- Sits at the seam of a turning robot joint, between a rubber sealing band and the housing it would otherwise rub on.
- The link ends in a collar 114 mm across. Its end face stands 0.3 mm from the housing's flat face; the housing is 120 mm across.
- The band is stretched on the collar, 119 mm outside and 12 mm long when free. Its far end rests on a shoulder 12 mm back from the collar's end.
- With this part in place, the band should be squeezed lengthwise by about a tenth, to keep out dust and splashes.
- Band and link turn against the housing at up to 180°/s, dry, for years.
- 150 a year.

Rubber dragged dry over a painted or milled face squeals and wears. What is wanted is a slippery washer that the band presses on the housing. PTFE runs dry, and at 30 rpm on this diameter the rubbing speed is only about 0.18 m/s. The ring is turned and parted off from tube.

Its thickness sets the squeeze. From shoulder to housing there are 12.3 mm. A ring of 1.5 mm leaves 10.8 for the 12 mm band, so it is pressed by 1.2 mm, or 10 %. That also keeps the ring 1.2 mm deep on the collar, so it can't slip into the 0.3 mm gap.

The bore is 114.2 mm, to slide over the collar. The outside is 119.6 mm, just inside the housing's edge.

CAD program (build123d, mm):

```python
"""Large wear ring."""

import math
from types import SimpleNamespace
from build123d import *

BOND = 0.04
SEAT_Z = 1080  # the arm's mounting face
SHOULDER_Z = 162.5
UPPER_ARM = 425
FOREARM = 392.2
WRIST_OUT = 133.3
WRIST_STEP = 99.7
FOREARM_OUT = 6.7  # the forearm's middle, sideways from axis 1
POSE = (8, 45.3, -104.8, 95, 4, 10)
LARGE = SimpleNamespace(
    name="Large", d=120, wall=4, branch_z=63.4, reach=74.4, branch_d=117, rim=(104, 124), top=133,
    step_d=114, band=11, band_d=119, socket_d=106, socket=12, seam_m=4, seam_n=8, seam_screw=10,
    flange_d=115, flange_t=9, flange_pcd=102, flange_n=12, m=4, body_d=90, seat=21, depth=27.5, input_z=54.5,
    hollow=29, input_d=35, input_end=42, input_pcd=35.5, output_d=76, output_pcd=57, output_n=12, flange_screw=16, output_screw=12,
    stator_d=85, stack=13, coil_end=5.5, gap_d=63, rotor_bore=51, stator_rim=2.2, rear=77.5,
    bearing=(50, 65), ball=3.75, balls=28, shaft_bore=43, tube=(25, 22), rear_m=4, rear_screw=16, rear_pcd=103, rear_start=60,
    post_pcd=96, post_n=4, post_start=45, upper_post=25, solenoid_d=13, solenoid_r=41.5, solenoid_at=90, brake_at=112, spokes=12,
    spring=(52.3, 61.6, 0.7, 2.8), springs=2, circlip=(47, 2, 2.15, 5.1, 6.9, 6.3),  # inside, outside, thickness, height; groove, thickness, groove's width, back, lug, gap
    wheel_d=79, hub_d=66, code_d=68, lines=590, magnet_d=38, magnet_bore=24, board_d=106, notch=11, leads_at=205, leads_r=40, wires=(4, 3), phase_d=2, cap_taper=(10, 4), cap_edge=4,
    plugs=((-24, -8), (-24, 14), (23, -16), (23, 16)), motor_plug_r=42,  # power and data, from the middle and from the notch
    tube_d=86, tube_wall=2.5, tube_pin_at=0, flare=22, collar=44, rated=67, peak=150)
SMALL = SimpleNamespace(
    name="Small", d=77, wall=3, branch_z=50, reach=49.7, branch_d=75, rim=(78, 89.5), top=103,
    step_d=72, band=8, band_d=76, socket_d=65, socket=10, seam_m=3, seam_n=6, seam_screw=8,
    flange_d=74, flange_t=7, flange_pcd=64, flange_n=8, m=3, body_d=54, seat=19, depth=26, input_z=51.5,
    hollow=14, input_d=18, input_end=27, input_pcd=20.5, output_d=45, output_pcd=34, output_n=8, flange_screw=12, output_screw=10,
    stator_d=60, stack=10, coil_end=4.5, gap_d=43, rotor_bore=33, stator_rim=1.8, rear=67.5,
    bearing=(30, 42), ball=3, balls=22, shaft_bore=27, tube=(12, 10), rear_m=3, rear_screw=12, rear_pcd=65, rear_start=30,
    post_pcd=59, post_n=3, post_start=60, upper_post=6, solenoid_d=10, solenoid_r=27.8, solenoid_at=105, brake_at=140, spokes=6,
    spring=(35, 41.6, 0.5, 2.5), springs=1, circlip=(28.6, 1.5, 1.6, 3.5, 5, 4.2),
    wheel_d=50, hub_d=42, code_d=46, lines=390, magnet_d=22, magnet_bore=11.5, board_d=69, notch=8, leads_at=215, leads_r=28.5, wires=(3, 2), phase_d=1.6, cap_taper=(11, 4), cap_edge=4,
    plugs=((-14, 3), (-12, 14.5), (15.5, 0), (16, 12)), motor_plug_r=23.5,
    tube_d=72, tube_wall=2, tube_pin_at=270, flare=0, collar=6, rated=7.8, peak=28)
WEAR_T = 1.5
STEP_OVER = 1
REAR_T = 7
LOWER_POST = 15
BOARD_T = 1.6
WHEEL_UP = 13
SHAFT_UP = 19
SHAFT_WEB = 4
INPUT_N = 6
TUBE_SPIGOT = 25
CAP_SEAT = 2.5
CODE_PITCH = 25.4 / 75  # of the AEDR-8300-1K2's grating
TUBE_BORED = 0.5
for j in (LARGE, SMALL):
    j.stack_z = j.seat + j.depth + 2 + j.coil_end
    j.rear_d = j.d - 2 * j.wall
    j.board_z = j.rear + REAR_T + LOWER_POST
    j.post_top = j.board_z + BOARD_T + j.upper_post
    j.shaft_end = j.rear + SHAFT_UP
    j.ring_l = j.band + STEP_OVER
    j.seam_z = 0.2 - j.ring_l / 2
    j.output_web = j.output_screw - 1.5 * j.m + 0.5 if j is SMALL else 7
    j.tube_seat = j.output_web - 1.2
    j.neck = j.stator_d / 2 - j.stator_rim + (1 if j is LARGE else 0.6)  # round the windings, where the stator stops
    j.pilot_r = j.neck - BOND / 2 if j is LARGE else j.stator_d / 2
    j.code_r = j.lines * CODE_PITCH / (2 * math.pi)
    j.tube_bore = j.tube_d - 2 * j.tube_wall + TUBE_BORED
    j.spring_z = j.rear + WHEEL_UP - j.spring[3] - (j.springs - 1) * j.spring[2]
LONG_REACH = WRIST_OUT - FOREARM_OUT - SMALL.branch_z  # the second wrist housing's branch
FOOT_H = SHOULDER_Z - LARGE.branch_z
ELBOW_DROP = LARGE.reach - FOREARM_OUT
ELBOW_REACH = 72
UPPER_CLAMPS = (143, 303)
FORE_CLAMP = 218
FORE_ROLL = 68
FLIP = Rot(180, 0, 0)


def polar(r, angle, about=(0, 0)):
    return about[0] + r * math.cos(math.radians(angle)), about[1] + r * math.sin(math.radians(angle))


def frame(origin, x, z):
    return Plane(origin, x_dir=x, z_dir=z).location


def circle_of(d, count, z=0, start=0):
    return [Rot(0, 0, start + 360 * k / count) * Pos(d / 2, 0, z) for k in range(count)]


def turned_over(spots):
    return [at * FLIP for at in spots]


def branch(j, reach=None):
    """The socket at a housing's branch, with z outward."""
    return Pos(reach or j.reach, 0, j.branch_z) * Rot(0, 90, 0)


def tube_pin(j):
    """Where a cross pin clocks a tube end in its tube, with z outward."""
    return Rot(0, 0, j.tube_pin_at) * Pos(j.tube_d / 2, 0, j.collar + TUBE_SPIGOT / 2) * Rot(0, 90, 0)


def solenoid_spot(j):
    return Rot(0, 0, j.solenoid_at) * Pos(j.solenoid_r, 0, j.rear)


FOOT = Pos(0, 0, SEAT_Z)
TURRET = FOOT * Rot(0, 0, POSE[0])
UPPER = TURRET * Pos(0, 0, SHOULDER_Z) * Rot(90, 0, 0) * Rot(0, 0, POSE[1])
FORE = UPPER * Pos(UPPER_ARM, 0, 0) * Rot(0, 0, POSE[2])
WRIST_1 = FORE * Pos(FOREARM, 0, WRIST_OUT) * Rot(0, 0, POSE[3])
WRIST_2 = WRIST_1 * Pos(WRIST_STEP, 0, 0) * Rot(0, 90, 0) * Rot(0, 0, POSE[4] - 90)
IN_WRIST = frame((SMALL.branch_z, 0, 0), (0, 0, -1), (-1, 0, 0))
HOUSINGS = [TURRET * Pos(0, 0, FOOT_H) * Rot(0, 0, -90), UPPER * Pos(0, 0, LARGE.reach), UPPER * Pos(UPPER_ARM, 0, LARGE.reach) * Rot(0, 0, 180),
            FORE * Pos(FOREARM, 0, FOREARM_OUT + SMALL.branch_z) * Rot(0, 180, 0), WRIST_1 * IN_WRIST, WRIST_2 * IN_WRIST]
OUTPUTS = [FOOT * Pos(0, 0, FOOT_H), HOUSINGS[0] * branch(LARGE), FORE * Pos(0, 0, LARGE.reach),
           HOUSINGS[4] * branch(SMALL, LONG_REACH), HOUSINGS[5] * branch(SMALL), HOUSINGS[5] * Rot(0, 0, POSE[5])]
ELBOW_BRANCH = Pos(ELBOW_REACH, 0, -ELBOW_DROP) * Rot(0, 90, 0)
LARGE.housings, SMALL.housings, LARGE.outputs, SMALL.outputs = HOUSINGS[:3], HOUSINGS[3:], OUTPUTS[:3], OUTPUTS[3:]
LARGE.tube_ends = [HOUSINGS[1] * branch(LARGE), HOUSINGS[2] * branch(LARGE)]
SMALL.tube_ends = [OUTPUTS[2] * ELBOW_BRANCH, HOUSINGS[3] * branch(SMALL)]
LARGE.tube_l = UPPER_ARM - 2 * (LARGE.reach + LARGE.collar)
SMALL.tube_l = FOREARM - ELBOW_REACH - SMALL.reach - 2 * SMALL.collar
for j in (LARGE, SMALL):
    j.tube_at, j.tube_pins = j.tube_ends[0] * Pos(0, 0, j.collar), [at * tube_pin(j) for at in j.tube_ends]
UPPER_CLAMP_AT = [UPPER * frame((x, 0, LARGE.reach + LARGE.branch_z), (0, 1, 0), (1, 0, 0)) for x in UPPER_CLAMPS]
FORE_CLAMP_AT = FORE * frame((FORE_CLAMP, 0, FOREARM_OUT), (0, *polar(1, FORE_ROLL)), (1, 0, 0))


def edges_through(points, closed):
    """Straights through (x, y) points; a third number rounds that corner, or chamfers it if it is negative."""
    spots, edges, corners = [Vector(*p[:2]) for p in points], [], []
    for k, p in enumerate(points):
        size, at = p[2] if len(p) > 2 else 0, spots[k]
        if not size:
            corners.append((at, at, None))
            continue
        back, on = (spots[k - 1] - at).normalized(), (spots[(k + 1) % len(spots)] - at).normalized()
        half = math.radians(back.get_angle(on)) / 2
        leg = size / math.tan(half) if size > 0 else -size
        a, b = at + back * leg, at + on * leg
        crown = at + (back + on).normalized() * (size / math.sin(half) - size)
        corners.append((a, b, Edge.make_three_point_arc(a, crown, b) if size > 0 else Edge.make_line(a, b)))
    for k, (_, leaves, edge) in enumerate(corners):
        edges += [edge] if edge else []
        arrives = corners[(k + 1) % len(corners)][0]
        if (closed or k < len(corners) - 1) and (arrives - leaves).length > 1e-6:
            edges.append(Edge.make_line(leaves, arrives))
    return edges


def outline(points, plane=Plane.XY):
    """A face through those points, looking along the plane's z."""
    face = Face(Wire(edges_through(points, True)))
    return plane * (face if face.normal_at().Z > 0 else Face(Wire(edges_through(points[::-1], True))))


def section(points):
    """The half section of a turned piece, through (radius, z) points."""
    return outline(points, Plane.XZ)


def box_plan(x0, x1, y0, y1, r=0):
    return [(x0, y0, r), (x1, y0, r), (x1, y1, r), (x0, y1, r)]


def per_size(function):
    """Builds a joint's piece once for each size."""
    built = {}
    return lambda j, *more: built[j.name, more] if (j.name, more) in built else built.setdefault((j.name, more), function(j, *more))


def wear_ring_profile(j):
    return box_plan(j.step_d / 2 + 0.1, j.band_d / 2 + 0.3, 0, WEAR_T)


@per_size
def make_wear_ring(j):
    with BuildPart() as washer:
        revolve(section(wear_ring_profile(j)), Axis.Z)
    return washer.part


def each(frames, spots):
    return [at * spot for at in frames for spot in spots]


for j in (LARGE, SMALL):
    j.motors, j.bearings = each(j.housings, [Pos(0, 0, j.stack_z)]), each(j.housings, [Pos(0, 0, j.rear)])
    j.reducers, j.reducer_outputs = (each(frames, [Pos(0, 0, j.seat) * FLIP]) for frames in (j.housings, j.outputs))
    j.seams = j.outputs + j.tube_ends
    j.reducer_screws = each(j.housings, turned_over(circle_of(j.flange_pcd, j.flange_n, j.seat - j.flange_t)))
    j.output_screws = each(j.outputs, turned_over(circle_of(j.output_pcd, j.output_n, -j.output_web)))
    j.input_screws = each(j.housings, circle_of(j.input_pcd, INPUT_N, j.input_z + SHAFT_WEB))
    j.rear_screws = each(j.housings, circle_of(j.rear_pcd, 3, j.rear + REAR_T, j.rear_start))
    j.lower_posts, j.upper_posts, j.cap_screws = (each(j.housings, circle_of(j.post_pcd, j.post_n, z, j.post_start)) for z in (j.rear + REAR_T, j.board_z + BOARD_T, j.post_top + CAP_SEAT))
    j.solenoids = each(j.housings, [solenoid_spot(j)])
    j.wheels = each(j.housings, [Rot(0, 0, j.solenoid_at + 180 / j.spokes) * Pos(0, 0, j.rear + WHEEL_UP)])
    j.wave_springs = each(j.housings, [Pos(0, 0, j.spring_z + k * j.spring[2]) for k in range(j.springs)])
    j.clamps = UPPER_CLAMP_AT if j is LARGE else [FORE_CLAMP_AT]
    j.clamp_halves = each(j.clamps, [Location(), FLIP])

result = make_wear_ring(LARGE)
```
